A tracked robot's sprung arms swing on fixed axles beside its hull. Design that axle; 240 are needed a year.

Distances run outward from the floor of the blind seat that holds it.
- Seat: 20 mm bore, 42.3 deep, with a 10.3 hole in its floor for an M10 screw that reaches 19 mm in.
- Inner plate: 20 mm hole, from 42.3 to 50.3. For half of the axles it is a slot, 20.2 wide and 21.7 long.
- Swinging arms: between 50.3 and 129.7, on oil-filled bronze bushes. Their 20 mm bores may close to 19.95 when pressed in.
- Outer plate: 16 mm hole, from 129.7 to 137.7. For the same half it is a slot, 16.2 wide and 17.7 long. An M10 screw through a cap must hold this plate on, and reaches up to 21.5 mm in.
- Load: 3.9 kN across the axle at 90, twice what one side of the loaded robot weighs. Count on no support from the outer plate.
- Mud and water, no greasing.

With no help from the outer plate, this is a cantilever: 3.9 kN at 47.7 mm from the seat's mouth makes 186 N m. On a 19.9 mm diameter that is about 240 MPa. Stainless 303 yields near there, so I use 420. Annealed it yields at about 345 MPa, but it then rusts more readily and is soft for bushes in mud. The bar is therefore bought quenched and tempered, at about 600 MPa, which can still be turned. So it stands fresh water without plating that the bushes would wear off.

The journal is 19.9 mm, which leaves 0.05 mm in the tightest bush. It runs at one diameter from the seat to 129.7, so it is turned in one pass on the tailstock. There it steps down to 15.95 mm, and the outer plate bears on the shoulder.

The spigot ends 0.5 mm inside the plate's outer face, so the cap clamps the plate and not the axle. Both ends are tapped M10, 25 deep. The inner hole ends well before the seat's mouth, where the bending is greatest.

The model, in CadQuery:

```python
"""Pivot axle. z runs outward, and the seat's floor lies at z = -90."""

import cadquery as cq

T8 = 7.94
EDGE = 0.5
RUNNING = 0.05  # taken off a shaft that turns or slides
PITCH = {3: 0.5, 5: 0.8, 6: 1, 8: 1.25, 10: 1.5, 12: 1.75}
CORE = {3: 2.5, 5: 4.2, 6: 5, 8: 6.8, 10: 8.5, 12: 10.2}
HULL_HALF = 208
TRACK_CENTRE = 310
AXLE_D, AXLE_SPIGOT = 20, 16
JOURNAL = AXLE_D - 0.1  # pressing closes a bush by up to 0.05, which leaves as much to run in
LAYER = 7.75
E_BOGIE = 16.5
E_CARRIER = E_BOGIE + 3 * LAYER
E_ARM = E_CARRIER + T8
E_WALL = HULL_HALF - TRACK_CENTRE
STANDOFF_FLOOR = 12


def tapped(d, depth):
    """A blind metric thread below z = 0, with its core hole and the drill's point."""
    r, deep = CORE[d] / 2, depth + 2 * PITCH[d]
    return (
        cq.Workplane("XZ")
        .polyline([(0, 0), (d / 2, 0), (d / 2, -depth), (r, -depth), (r, -deep), (0, -deep - 0.6 * r)])
        .close()
        .revolve(360, (0, 0), (0, 1))
    )


E_AXLE = E_WALL + STANDOFF_FLOOR


def make_pivot_axle():
    end = E_ARM - 0.5
    axle = (
        cq.Workplane("XY", origin=(0, 0, E_AXLE))
        .circle(JOURNAL / 2)
        .extrude(E_CARRIER - E_AXLE)
        .edges("%CIRCLE")
        .chamfer(EDGE)
        .faces(">Z")
        .workplane()
        .circle((AXLE_SPIGOT - RUNNING) / 2)
        .extrude(end - E_CARRIER)
        .faces(">Z")
        .edges()
        .chamfer(EDGE)
    )
    thread = tapped(10, 25)
    return (
        axle
        .cut(thread.translate((0, 0, end)))
        .cut(thread.rotate((0, 0, 0), (1, 0, 0), 180).translate((0, 0, E_AXLE)))
    )


result = make_pivot_axle()
```
